- Guides a slide block along the thinner of two rods, and so keeps the block from turning about the thicker one.
- Rod: ground stainless steel, 5.97 mm.
- Housing: an 8 mm bore straight through 16 mm of aluminium. An M3 set screw comes in from the side, half way along.
- Load: 35 N sideways at worst, at up to 2 mm/s, with oil.
- Play shows directly at a needle's tip. A technician must be able to take it out, at first build and after wear, without removing the bush.
- Saline may drip on the rod.
- 400 a year.

Play has to be adjustable in place, so the bush is a thin sleeve, slit along one side by 1 mm, which the housing's set screw can close on the rod.

It is phosphor bronze, which runs well on ground stainless with a little oil. Over the full 16 mm the pressure is only 35 / (6 x 16) = 0.4 MPa. A wall of 1 mm is thin enough to give under the screw.

The outside is 8.03, a light press in the 8 mm bore. Pressing takes about 0.02 off the inside, so I ream it to 6.02. That leaves 0.03 on the rod before the screw is set. A dimple 3 mm across and 0.35 deep, half way along and a quarter turn from the slit, takes the screw's tip and keeps the bush from creeping. Both ends have 0.3 chamfers outside for pressing in. It is turned and reamed first, then dimpled and slit.

The model, in build123d:

```python
"""Small bush."""

from build123d import *

BACK = (0, 1, 0)
PRESS = 0.03
LEAD_IN = 0.3
GUIDE_ROD_D = 6
BLOCK_LIMB = 16
BUSH_WALL = 1
SMALL_BUSH_L = BLOCK_LIMB
BUSH_SLIT = 1
BUSH_SCREW = 3
BUSH_DIMPLE = 0.35
BUSH_CLOSURE = 0.02  # what a bush's bore loses as it is pressed in


def spin(*points, mode=Mode.ADD):
    """Revolves a half section of (diameter, z) points about Z."""
    with BuildSketch(Plane.XZ) as half:
        Polygon(*[(d / 2, z) for d, z in dict.fromkeys(points)], align=None)
    revolve(half.sketch, Axis.Z, mode=mode)


def block(x, y, z, mode=Mode.ADD):
    """A box between two values on each axis."""
    with Locations((sum(x) / 2, sum(y) / 2, sum(z) / 2)):
        Box(abs(x[1] - x[0]), abs(y[1] - y[0]), abs(z[1] - z[0]), mode=mode)


def toward(at, out):
    """The place at a point whose Z points along out."""
    return Plane(at, z_dir=out).location


def holes(mouths, out, *steps, lead=0.0):
    """Sinks a hole of (diameter, depth) steps at each mouth, against out; lead chamfers its mouth."""
    points, top = [(0, 0), (steps[0][0] + 2 * lead, 0)], lead
    for d, depth in steps:
        points, top = points + [(d, -top), (d, -depth)], depth
    with BuildPart() as tool:
        spin(*points, (0, -top))
    with Locations(*[toward(mouth, out) for mouth in mouths]):
        add(tool.part, mode=Mode.SUBTRACT)


def make_sleeve(outside, bore, length, chamfer=0.0):
    with BuildPart() as sleeve:
        spin((bore, 0), (outside - 2 * chamfer, 0), (outside, chamfer), (outside, length - chamfer), (outside - 2 * chamfer, length), (bore, length))
    return sleeve.part


rod_d = GUIDE_ROD_D
length = SMALL_BUSH_L

outside = rod_d + 2 * BUSH_WALL + PRESS
with BuildPart() as bush:
    add(make_sleeve(outside, rod_d + BUSH_CLOSURE, length, LEAD_IN))
    block((0, outside), (-BUSH_SLIT / 2, BUSH_SLIT / 2), (0, length), Mode.SUBTRACT)
    holes([(0, outside / 2, length / 2)], BACK, (BUSH_SCREW, BUSH_DIMPLE))

result = bush.part
```
